The last gear of a robot vacuum cleaner's wheel drive sits on the axle and turns it. Each robot has two, so we need 200,000 a year.

Take the joint of the gear case as zero and measure outward along the axle. The driving pinion is 16.4 mm away: module 0.8, 9 teeth, profile shift +0.45, from 5.4 to 11.2 mm. A wheel on the same pin fills the space from 2.6 to 5.4 mm and must not be touched. The case's outer wall begins at 11.6 mm.

The steel axle is 5 mm round from 2.15 to 7.8 mm, then a hexagon 6 mm across flats up to 11.0 mm, then 4 mm round. It is pushed in from the outer end. The gear must pass 0.45 N·m at the worst, normally 0.1 N·m at 85 rpm, and stay put on the axle. The case is greased.

For a 16.4 mm centre distance at module 0.8, the gear needs 2 × 16.4/0.8 − 9 = 32 teeth. Their shift is −0.45, to suit the pinion.

At 0.45 N·m the teeth carry 0.45/0.0128 = 35 N. The face is 5.4 mm wide, from 5.8 to 11.2 mm, and bends at about 27 MPa with a form factor of 0.3. Moulded acetal takes that as a peak and runs quietly in grease. The gear clears the neighbouring wheel and the case by 0.4 mm each.

Torque passes through a hexagonal socket, 3.4 mm deep, rather than through friction. Below it a round bore grips the axle's 5 mm part for 2 mm and centres the gear. Both are 0.04 mm under the steel, so the gear is pressed on. The socket opens outward, the way the axle comes in.

Between an 11 mm hub and the rim, the gear is cored 3 mm deep. That leaves a 2.4 mm web, so the thick middle does not pull the teeth out of round.

CAD program (CadQuery, mm):

```python
"""Axle gear. Its inner face lies on z = 0, 5.8 mm outward of the case's joint, and z points outward.

AXLE_X and AXLE_GEAR_X are measured from the robot's middle, where the joint is at 117.8.
"""

import math
import cadquery as cq


def polar(r, angle):
    return (r * math.cos(math.radians(angle)), r * math.sin(math.radians(angle)))


DRAFT = 0.6  # degrees, on the walls of the cored ring
SIDES = (-1, 1)  # the two flanks of a tooth
AXLE_SHOULDER_D = 5
AXLE_HEX = 6
AXLE_X = (99, 125.6, 128.8, 130.9)  # the axle's inner end, its hexagon from and to, its outer end
FINAL_MODULE, FINAL_TEETH, FINAL_SHIFT = 0.8, (9, 32), 0.45  # teeth of the pinion and of this gear; the shift is the pinion's, and this gear has its negative
AXLE_GEAR_X = (123.6, 129)
BACKLASH = 0.1


def teeth(module, count, shift=0):
    """An involute gear's outline, 20 degrees, with round roots and a gap on +x."""
    pressure, pitch_r = math.radians(20), module * count / 2
    base, root, tip = pitch_r * math.cos(pressure), pitch_r - (1.25 - shift) * module, pitch_r + (1 + shift) * module
    involute = lambda r: math.tan(a := math.acos(min(base / r, 1))) - a
    thick = module * (math.pi / 2 + 2 * shift * math.tan(pressure)) - BACKLASH * 0.75
    half = lambda r: math.degrees(thick / 2 / pitch_r + involute(pitch_r) - involute(r))
    foot = root + 0.25 * module
    radii = (base, base + 0.45 * (tip - base), tip)
    step = 360 / count
    wire = cq.Workplane("XY").moveTo(*polar(foot, 0.5 * step - half(base)))
    for k in range(count):
        a = step * (k + 0.5)
        up, down = ([polar(r, a + s * half(r)) for r in radii] for s in SIDES)
        wire = (
            wire.lineTo(*up[0])
            .threePointArc(up[1], up[2])
            .lineTo(*down[2])
            .threePointArc(down[1], down[0])
            .lineTo(*polar(foot, a + half(base)))
            .threePointArc(polar(root, a + step / 2), polar(foot, a + step - half(base)))
        )
    return wire.close()


def web(module, count, hub_d, depth):
    """The ring that is cored out between a gear's hub and rim."""
    inner, outer = hub_d / 2, module * (count - 7.5) / 2
    lean = depth * math.tan(math.radians(DRAFT))
    return (
        cq.Workplane("XZ")
        .polyline([(inner, 0), (outer, 0), (outer - lean, depth), (inner + lean, depth)])
        .close()
        .revolve(360, (0, 0, 0), (0, 1, 0))
    )


start, end = AXLE_GEAR_X
width = end - start
hex_z = AXLE_X[1] - start

gear = teeth(FINAL_MODULE, FINAL_TEETH[1], -FINAL_SHIFT).extrude(width)
gear = gear.cut(web(FINAL_MODULE, FINAL_TEETH[1], 11, width - 2.4))
gear = gear.cut(cq.Workplane("XY").circle((AXLE_SHOULDER_D - 0.04) / 2).extrude(width))
gear = gear.cut(
    cq.Workplane("XY", origin=(0, 0, hex_z))
    .polygon(6, 2 * (AXLE_HEX - 0.04) / math.sqrt(3))
    .extrude(width - hex_z)
)

result = gear
```
